A toy excavator stands on two tracks. This part is the upright core of one track: it carries the chassis and gives the track's outer skin its shape. Measure from the middle of the track at table level, x along and y up.

- Skin: 2.5 mm thick, outside 162 x 42 mm, an octagon with its corners cut 13 mm each way. Its folds have a 2.5 mm inside radius.
- Skin slots: four in the sole and four in the top run, for 12 mm tabs at x = ±16 and ±50; one in each end, for an 8 mm tab at y = 21.
- Chassis deck: 2.5 mm thick at y = 31, with 12 mm tabs at x = -44, 0 and 44.
- Two chassis end plates: 2.5 mm thick at x = ±65, with 15 mm high tabs centred at y = 16.
- Nothing may reach below the table line.
- One track may carry the whole loaded vehicle, 3.1 N.
- A child assembles it without glue or tools.
- 40,000 a year.

The wall has to locate three chassis plates and a folded skin with nothing but pressed joints. Printed 2.5 mm card, die cut, gives the outline, tabs and slots in one stroke, and 3.1 N is little for a plate standing on edge.

The outline is the skin's octagon less its thickness, 157 x 37 mm. Its corners have a 5 mm radius, so they stay clear of the 2.5 mm radius inside the folds.

The tabs differ by place. Those in the top run and the ends stand 1.2 mm out of the skin, with rounded corners to lead them in. Those in the sole end flush, so the track stands on its skin and not on tab ends.

The slots for deck and end plates are 0.1 mm smaller than the tabs each way, and this squeeze holds the joint. The deck's slots leave 7.3 mm of card above them, and the end plates' slots 4.8 mm toward the slanted lower corners.

CAD program (CadQuery, mm):

```python
"""Track wall."""

from math import sqrt

import cadquery as cq

T = 2.5  # printed paperboard
GRIP = 0.1  # a slot is so much smaller than its tab
LOW = 1.2  # a low tab stands so far out of its slot
TAB_R = 1.2  # lead-in on a tab's corners
FOLD_R = T  # a half-cut fold opens on its outside; it is drawn closed, with this inside radius
LEAD_IN = 0.3
TRACK_LENGTH = 162
TRACK_HEIGHT = 42
TRACK_CORNER = 13
TRACK_TABS = [(-50, 12), (-16, 12), (16, 12), (50, 12)]
TRACK_END_TABS = [(TRACK_HEIGHT / 2, 8)]
CHASSIS_DECK = 31
CHASSIS_TABS = [(-44, 12), (0, 12), (44, 12)]
CHASSIS_END_U = 65
CHASSIS_END_TABS = [(16, 15)]


def slot(u, v, length, width):
    """A cutter for a slot, for a tab to be pressed into."""
    return cq.Workplane("XY").center(u, v).rect(length - GRIP, width - GRIP).extrude(T, both=True)


def tab(length, proud):
    """A tab toward +Y, through a plate centred on the origin."""
    radius = TAB_R if proud >= TAB_R else LEAD_IN
    return (
        cq.Workplane("XY")
        .box(length, T + proud, T)
        .edges("|Z and >Y")
        .fillet(radius)
        .translate((0, proud / 2, 0))
    )


def octagon(inset):
    """A track's corners, from the rear of its sole round to the front."""
    end, low, high = TRACK_LENGTH / 2 - inset, inset, TRACK_HEIGHT - inset
    corner = TRACK_CORNER - inset * (2 - sqrt(2))
    rear = [(end - corner, low), (end, low + corner), (end, high - corner), (end - corner, high)]
    return rear + [(-u, v) for u, v in reversed(rear)]


wall = (
    cq.Workplane("XY")
    .polyline(octagon(T))
    .close()
    .extrude(T / 2, both=True)
    .edges("|Z")
    .fillet(FOLD_R + T)
)

for along, length in TRACK_TABS:
    wall = wall.union(tab(length, LOW).translate((along, TRACK_HEIGHT - T / 2, 0)))
    wall = wall.union(tab(length, 0).rotate((0, 0, 0), (0, 0, 1), 180).translate((along, T / 2, 0)))

for way in (-1, 1):
    for along, length in TRACK_END_TABS:
        end_tab = tab(length, LOW).rotate((0, 0, 0), (0, 0, 1), -90 * way)
        wall = wall.union(end_tab.translate((way * (TRACK_LENGTH - T) / 2, along, 0)))

for along, length in CHASSIS_TABS:
    wall = wall.cut(slot(along, CHASSIS_DECK, length, T))

for way in (-1, 1):
    for along, length in CHASSIS_END_TABS:
        wall = wall.cut(slot(way * CHASSIS_END_U, along, T, length))

result = wall
```
